This plate carries the two cable sockets at the foot of a robot arm and closes half of the connector box. Take the middle of the box opening as datum. The opening is 121 wide and 106 high, with M5 threads around it at ±63.5 and ±59 and a 1 mm gasket between. An equal plate sits beside yours, 145 mm from centre to centre.

The power socket needs a 112 × 35 cut-out and four M4 screws on 130 × 32; its housing covers 140 × 43. The signal socket needs 86 × 35, with M4 on 103 × 32, and covers 113 × 43. Both have 4 mm flanges and come with 10 mm screws. Inside, find room for an earth bar 88 × 9 on two M4 screws 79 apart, and an M5 earth screw. People will tug on the plugs, and there is coolant mist. We need 200 a year.

The plate has to hold two sockets and an earth bar in a space hardly wider than the larger socket. I make it 141 × 130, which leaves 4 mm to the neighbouring plate.

The sockets sit 26 mm above and below the middle. That leaves 9 mm between their housings, and a 17 mm web between the cut-outs. The 9 mm earth bar lies on the back of that web, with the M5 earth thread 22 mm beyond its end.

S235 steel, 6.35 thick, takes the M4 threads directly, so there are no loose nuts inside the box. A 10 mm screw through a 4 mm flange enters by 6 mm and stays inside the plate. This matters at the power socket, whose screws at ±65 lie over the gasket and the box's rim. The other seven threads, four for the signal socket and three for the earth bar and the earth screw, open into the box. Their screws are set in thread locker, which also keeps the coolant mist out.

The outline and cut-outs are laser-cut, which needs no tooling at 200 a year. The holes are then drilled and tapped in a jig, and the plate is painted, with its threads plugged and a 14 mm disc masked round the earth thread on the back. Paint there would insulate the earth terminal and could leave the plate without protective earth.

The part in CadQuery (millimetres):

```python
"""Connector plate."""

import cadquery as cq

CAP_SCREW = {  # ISO 4762: pitch, head, hexagon, clearance hole, counterbore
    3: (0.5, 5.5, 2.5, 3.4, 6.5), 4: (0.7, 7, 3, 4.5, 8), 5: (0.8, 8.5, 4, 5.5, 10), 6: (1, 10, 5, 6.6, 11),
    8: (1.25, 13, 6, 9, 15), 10: (1.5, 16, 8, 11, 17.5), 12: (1.75, 18, 10, 13.5, 20), 16: (2, 24, 14, 17.5, 26),
}


def corners(along, across, x=0, y=0):
    return [(x + i * along / 2, y + j * across / 2) for i, j in ((1, 1), (-1, 1), (-1, -1), (1, -1))]


LID_SIZE = (141, 130)
LID_SPOTS = corners(127, 118)
LID_THICK = 6.35
SOCKET_AT, SOCKET_LONG = [(0, 26), (0, -26)], (140, 113)  # power, size 24B, and signals, size 16B
SOCKET_CUTS = [(112, 35), (86, 35)]
SOCKET_SPOTS = [spot for (x, y), long in zip(SOCKET_AT, SOCKET_LONG) for spot in corners(long - 10, 32, x, y)]
EARTH_BAR_AT = -14
EARTH_BAR_SPOTS = [(EARTH_BAR_AT - 39.5, 0), (EARTH_BAR_AT + 39.5, 0)]
EARTH_SPOT = (52, 0)

plate = cq.Workplane("XY").rect(*LID_SIZE).extrude(LID_THICK).edges("|Z").fillet(6)

for at, size in zip(SOCKET_AT, SOCKET_CUTS):
    window = cq.Workplane("XY").center(*at).rect(*size).extrude(LID_THICK).edges("|Z").fillet(2)
    plate = plate.cut(window)

# A thread is drawn at its major diameter.
plate = (
    plate.faces(">Z").workplane(origin=(0, 0, LID_THICK))
    .pushPoints(LID_SPOTS).hole(CAP_SCREW[5][3])
    .pushPoints(SOCKET_SPOTS + EARTH_BAR_SPOTS).hole(4)
    .pushPoints([EARTH_SPOT]).hole(5)
)

result = plate
```
